The middle of a servo motor's body, 246 mm long, joins two end shields and holds the stator. From its front end, the stator stack runs from 63 to 163 mm. It is 120.22 mm across, with a 6 mm wide tab out to 61.2 mm radius; its windings stand out 31.2 mm, within 116 mm diameter. Each shield has a 124 x 7 mm spigot with an O-ring and four M5 screws that enter 13.5 mm, 73 mm out at 30, 120, 210 and 300 degrees seen from behind. A 3 x 10 mm dowel, pressed 5 mm deep into the housing, sets each shield's angle; it sits 14 mm left of centre and 64 mm above it, seen from behind. Outside, stay within 142 mm square and clear four 16 mm screw heads on a 165 mm circle at the corners. A terminal box on top needs M4 threads at 180 mm, 14 mm each side of centre, and a 20 x 36 mm lead opening at 203 mm. Its feet stand round those threads in spot faces 8.5 mm across and 0.5 mm deep, which stay free of paint because they carry the protective earth. The stator reacts 36 Nm and may reach 130 °C. 3,000 a year.

The outside can be the same along the whole length, so I extrude it in 6063-T6, saw it and bore it. Stepped grooves along the corners keep the nearest face 12.1 mm from each mounting screw's centre, 4 mm clear of its head. The ridges beside them take the M5 threads, 15 mm deep, and are hollow elsewhere under a 3 mm skin.

The stator seat is 120 mm, so the stack is 0.22 mm tight cold and about 0.07 mm at 130 °C. At 160 °C the bore has grown by 0.39 mm and the stack drops in; a 6.3 mm slot guides its tab. Grooves at both ends of the stack take wire snap rings as a second hold.

Round the windings the bore opens to 123.2 mm. The 120 mm seat runs on to 186 mm, because the M4 holes at 180 mm would otherwise break into the wider bore. The spigot seats flare at the mouth to lead in the O-rings.

The model, in build123d:

```python
"""Housing. z = 0 is its front end, z points to the rear and y up.

SEAM_X, STACK_X and BOX_X are measured from the mounting flange's face, 12 mm ahead of that end.
"""

import math
from build123d import *

FRAME = 140
HALF = FRAME / 2  # from the axis to each flat
RIDGE = 44.5  # from the middle of a flat to the wall of the corner groove
RIDGE_BEVEL = 3
LAND = 55  # where the 45 degree land of the groove meets that wall
FLANGE_T = 12
SEAM_X = 258  # housing to rear shield
PITCH = {3: 0.5, 4: 0.7, 5: 0.8, 8: 1.25, 16: 1.5, 20: 1.5}
TIE_R, TIE_ANGLE = 73, 30  # four M5 screws, one to a ridge, set like a pinwheel
SPIGOT_D = 124
SPIGOT_L = 7
MOUTH_FLARE, MOUTH_L = 0.7, 1.7  # each seat opens wider than its O-ring
DOWEL_AT = (-14, 64)
DOWEL_D = 3
DOWEL_DEPTH = 5
STATOR_D = 120
TAB_W, TAB_H, TAB_PLAY = 6, 1.2, 0.3  # a tab on every sheet clocks the stack as it drops into the hot housing
SHEET_T, SHEETS = 0.5, 200
STACK = SHEET_T * SHEETS
STACK_X = 75
HOUSING_L = SEAM_X - FLANGE_T
EXTRUDED_BORE, ROUGH_BORE = 118, 123.2  # as drawn from the die, and round the coil heads
STACK_Z = STACK_X - FLANGE_T
SEAT_ENDS, SEAT_LEAD = (STACK_Z - 5.5, 186), 3  # the stator's seat runs on under the front screws of the box
SPIGOT_SEAT_L = SPIGOT_L + 2
SNAP_WIRE = 3.2
SNAP_PLAY = 0.3
SNAP_GROOVES = [(STACK_Z - SNAP_PLAY - SNAP_WIRE, STACK_Z - 0.2), (STACK_Z + STACK - 0.1, STACK_Z + STACK + SNAP_WIRE)]
VOID_R, VOID_SKIN, VOID_FROM, VOID_SHORT = 65, 3, 20, 30.5  # hollows in the ridges
TIE_THREAD = 15
BOX_X = 245
PAD_D = 8.5
PAD_DEPTH = 0.5
BASE_SCREW = (53, 14)
BASE_THREAD = 8
WINDOW_X, WINDOW = -30, (20, 36, 6)  # length, width and corner radius: the phase plug passes through its bush


def polar(radius, angle):
    return radius * math.cos(math.radians(angle)), radius * math.sin(math.radians(angle))


def mirrored(half):
    """A whole outline from its right half, which runs upward."""
    return [*half, *[(-p[0], *p[1:]) for p in reversed(half)]]


TIE_HOLES = [polar(TIE_R, TIE_ANGLE + 90 * k) for k in range(4)]
HOUSING_PADS, SHIELD_PADS = ([(side * BASE_SCREW[1], x) for side in (1, -1)] for x in (BOX_X - BASE_SCREW[0] - FLANGE_T, BOX_X + BASE_SCREW[0] - SEAM_X))


def outline(points, plane=Plane.XY):
    """A sketch through (x, y) or (x, y, corner radius)."""
    with BuildSketch(plane) as sketch:
        with BuildLine():
            Polyline(*[p[:2] for p in points], close=True)
        make_face()
        for p in points:
            if len(p) > 2:
                fillet(sketch.vertices().sort_by_distance(p[:2])[0], p[2])
    return sketch.sketch


def half_section(points):
    """A sketch through (radius, z), to be revolved about z."""
    return outline(points, Plane.XZ)


def drill_depth(size, thread):
    return thread + 2 * PITCH[size]


def drilled(places, d, depth):
    """Holes that run from each place along its -z."""
    with Locations(*places):
        Cylinder(d / 2, depth, align=(Align.CENTER, Align.CENTER, Align.MAX), mode=Mode.SUBTRACT)


def tapped(places, size, thread):
    """Blind threads at their major diameter, with the core hole below."""
    drilled(places, size, thread)
    drilled(places, size - PITCH[size], drill_depth(size, thread))


def from_above(points, z):
    return [Location((x, y, z)) for x, y in points]


def from_below(points, z):
    return [Location((x, y, z), (180, 0, 0)) for x, y in points]


def from_top_flat(points, depth=0):
    """On the motor's top, at (across, along the axis)."""
    return [Location((x, HALF - depth, z), (-90, 0, 0)) for x, z in points]


def earth_pads(points):
    """The spot-faced threads that the box base stands on."""
    drilled(from_top_flat(points), PAD_D, PAD_DEPTH)
    tapped(from_top_flat(points, PAD_DEPTH), 4, BASE_THREAD)


def frame_points(inset=0, top=None, radius=1):
    """The body's section: a square with a stepped groove along each corner."""
    flat, wall = HALF - inset, RIDGE - inset
    bevel = HALF + RIDGE - RIDGE_BEVEL - inset * math.sqrt(2)
    land = RIDGE + LAND - inset * math.sqrt(2)
    top = top or flat
    eighth = [(flat, bevel - flat), (bevel - wall, wall), (land - wall, wall)]
    quarter = [*eighth, *[(y, x) for x, y in reversed(eighth)]]
    half = [*[(x, -y) for x, y in reversed(quarter)], *quarter[:-1], (bevel - top, top)]
    return [(x, y, radius) for x, y in mirrored(half)]


def housing_section():
    """The extrusion. The ridges that take screws have the shorter hollow."""
    skin, wall = HALF - VOID_SKIN, RIDGE - VOID_SKIN
    with BuildSketch() as voids:
        add(outline([(0, VOID_FROM), (skin, VOID_FROM), (skin, VOID_SHORT), (0, VOID_SHORT)]))
        add(outline([(0, -wall), (skin - 1.5, -wall), (skin, 1.5 - wall), (skin, -VOID_FROM), (0, -VOID_FROM)]))
        Circle(VOID_R, mode=Mode.SUBTRACT)
        fillet(voids.vertices(), 1.5)
    with BuildSketch() as section:
        add(outline(frame_points()))
        Circle(EXTRUDED_BORE / 2, mode=Mode.SUBTRACT)
        with Locations((STATOR_D / 2, 0)):  # for the stator's tabs; boring the spigot seats takes it away there
            RectangleRounded(2 * (TAB_H + TAB_PLAY), TAB_W + TAB_PLAY, 0.4, mode=Mode.SUBTRACT)
            Rectangle(3, TAB_W + TAB_PLAY, align=(Align.MAX, Align.CENTER), mode=Mode.SUBTRACT)
        with PolarLocations(0, 4):
            add(voids.sketch, mode=Mode.SUBTRACT)
    return section.sketch


spigot, rough, seat, (front, rear) = SPIGOT_D / 2, ROUGH_BORE / 2, STATOR_D / 2, SEAT_ENDS
mouth = [(spigot + MOUTH_FLARE, 0), (spigot, MOUTH_L), (spigot, SPIGOT_SEAT_L), (rough, SPIGOT_SEAT_L + 1)]
with BuildPart() as housing:
    extrude(housing_section(), HOUSING_L)
    revolve(half_section([(0, 0), *mouth, (rough, front - SEAT_LEAD), (seat, front), (seat, rear), (rough, rear + SEAT_LEAD),
                          *[(r, HOUSING_L - z) for r, z in reversed(mouth)], (0, HOUSING_L)]), Axis.Z, mode=Mode.SUBTRACT)
    for low, high in SNAP_GROOVES:
        drilled(from_above([(0, 0)], high), STATOR_D + SNAP_WIRE, high - low)
    tapped(from_below(TIE_HOLES, 0) + from_above(TIE_HOLES, HOUSING_L), 5, TIE_THREAD)
    for d, depth in ((DOWEL_D - 0.2, DOWEL_DEPTH + 0.5), (DOWEL_D - 0.02, DOWEL_DEPTH)):  # drilled, then reamed
        drilled(from_below([DOWEL_AT], 0) + from_above([DOWEL_AT], HOUSING_L), d, depth)
    with BuildSketch(Plane.ZX.offset(HALF)):
        with Locations((BOX_X + WINDOW_X - FLANGE_T, 0)):
            RectangleRounded(*WINDOW)
    extrude(amount=-15, mode=Mode.SUBTRACT)
    earth_pads(HOUSING_PADS)

result = housing.part
```
